A fingertip needs a back cover that keeps its rubber on. Sizes are from the tip joint's axis, z toward the end, back at negative x.

The core's spine is 12 mm wide and flat at x = −10, up to z = 24. There is room for just one M2 nut in it, at y = 0, z = 18. Rubber edges 1.5 mm thick lie level with the spine on both sides, 0.1 mm clear of the core below, and must be squeezed. From z = 3 to 9.4 a rubber band, 1.5 thick, lies on top of the core, with its outside at x = −11.5. Band and core have matching holes at y = ±4.2, z = 7: 2.6 mm in the band and 2.8 mm in the core, 1.8 deep there. The rubber fingertip ends at z = 28; don't stand out beyond it. Visitors will handle it, in dry rooms. Make 40 a year.

One screw can clamp the cover but can't stop it turning. So two 2.4 mm pegs, 3 mm long, go through the band and 1.5 mm into the core. They also pin the band. The core holes' 0.4 mm of play takes up the spread of printed parts.

The underside follows what lies below: x = −11.5 over the band, x = −10 on the spine. Beside the spine two lands stand 0.3 mm lower, which takes up the 0.1 mm gap and squeezes the rubber edges by 0.2 mm.

The cover is 25 × 18 mm and ends at z = 28, level with the rubber. It is 4 mm thick on the spine, enough to sink the countersunk head, and its underside is bevelled over the last 3.5 mm. The back is crowned and its edges are rounded.

Pegs, lands and steps come in one resin print, with the supports on the hidden side.

The model, in build123d:

```python
"""Tip plate."""

from types import SimpleNamespace as Sizes
from build123d import *

SQUEEZE = 0.3
SLIP = 0.1
TIP = Sizes(back=10, front=1.5, half=12, edge=3.5, core_end=25, collar_r=12.7, collar_end=-0.5,
            bulge=Sizes(at=(-6.5, 10.5), r=17.5, half=12, crown=45, edge=4), vent=(3, 16),
            plate=Sizes(z=(3, 28), half=9, top=14, holes=(18,), grips=(11, 24), step=9.5))
NAIL_BEVEL = Sizes(length=3.5, rise=2.4)
PLATE_HOLE_Y = 6
PLATE_CORNER_R = 2.5
PLATE_EDGE_R = 0.8
PLATE_CROWN_R = 90
SPINE_HALF = 8
TIP_SPINE_HALF = 6
PEG_Y = 4.2
PEG_Z = 7
PEG_D = 2.4
BAND_T = 1.5
METRIC = {2: Sizes(head=3.8, high=2, key=1.5, af=4, nut=1.6, hole=2.2), 2.5: Sizes(head=4.5, high=2.5, key=2, hole=2.9),
          3: Sizes(head=5.5, high=3, key=2.5, af=5.5, nut=2.4, hole=3.4)}
SUNK_HEAD_D = 4.5
FAR = 150
SUB, COMMON = Mode.SUBTRACT, Mode.INTERSECT
ON_BASE, HANGING = (Align.CENTER, Align.CENTER, Align.MIN), (Align.CENTER, Align.CENTER, Align.MAX)


def both(size):
    return -size, size


def block(x, y, z, mode=Mode.ADD):
    with Locations(tuple(sum(span) / 2 for span in (x, y, z))):
        Box(*(abs(b - a) for a, b in (x, y, z)), mode=mode)


def outline(points):
    with BuildSketch() as sketch:
        Polygon(*points, align=None)
    return sketch.sketch


def prism(sketch, y, mode=Mode.ADD):
    """A side view (x, z) extruded along y."""
    extrude(Plane.XZ.offset(-min(y)) * sketch, amount=abs(y[1] - y[0]), dir=(0, 1, 0), mode=mode)


def plate_screws(link):
    """Where each back plate screw's head lies, just under the plate's crown, with z out of the back."""
    ys = (0,) if link is TIP else both(PLATE_HOLE_Y)
    sunk = (abs(ys[0]) + SUNK_HEAD_D / 2) ** 2 / (2 * PLATE_CROWN_R) + 0.05
    return [Location(Plane((sunk - link.plate.top, y, z), x_dir=(0, y, 0) if y else (0, 0, 1), z_dir=(-1, 0, 0))) for z in link.plate.holes for y in ys]


def back_plate(link, underside):
    """It is screwed hard onto the core's spine; a land on each side squeezes the pad's edge. underside: its side view (x, z)."""
    plate, spine_half = link.plate, TIP_SPINE_HALF if link is TIP else SPINE_HALF
    section = outline([(0, underside[0][1]), (0, underside[-1][1]), *underside[::-1]])
    with BuildPart() as below:
        prism(section, both(FAR))
        for way in (-1, 1):
            block(both(FAR), (way * (spine_half + 2 * SLIP), way * FAR), plate.grips, SUB)
        prism(Pos(SQUEEZE, 0) * section, both(FAR))
    with BuildPart() as part:
        with BuildSketch(Plane.YZ.offset(-plate.top - 1)):
            with Locations((0, sum(plate.z) / 2)):
                RectangleRounded(2 * plate.half, plate.z[1] - plate.z[0], PLATE_CORNER_R)
        extrude(amount=7)
        with Locations((PLATE_CROWN_R - plate.top, 0, 0)):
            Cylinder(PLATE_CROWN_R, FAR, mode=COMMON)
        fillet(part.faces().sort_by(Axis.X)[0].edges(), PLATE_EDGE_R)
        add(below.part, mode=SUB)
        with Locations(plate_screws(link)):
            CounterSinkHole(METRIC[2].hole / 2, SUNK_HEAD_D / 2, 6, 90)
            Cylinder(SUNK_HEAD_D / 2, 2, align=ON_BASE, mode=SUB)
    return part.part


PEGS = [Pos(-TIP.back - BAND_T, y, PEG_Z) * Rot(0, -90, 0) for y in both(PEG_Y)]

(start, end), step, tail = TIP.plate.z, TIP.plate.step, -TIP.back - BAND_T
with BuildPart() as part:
    add(back_plate(TIP, [(tail, start), (tail, step), (-TIP.back, step), (-TIP.back, end - NAIL_BEVEL.length), (-TIP.back - NAIL_BEVEL.rise, end)]))
    with Locations(PEGS):
        Cylinder(PEG_D / 2, BAND_T + 1.5, align=HANGING)

result = part.part
```
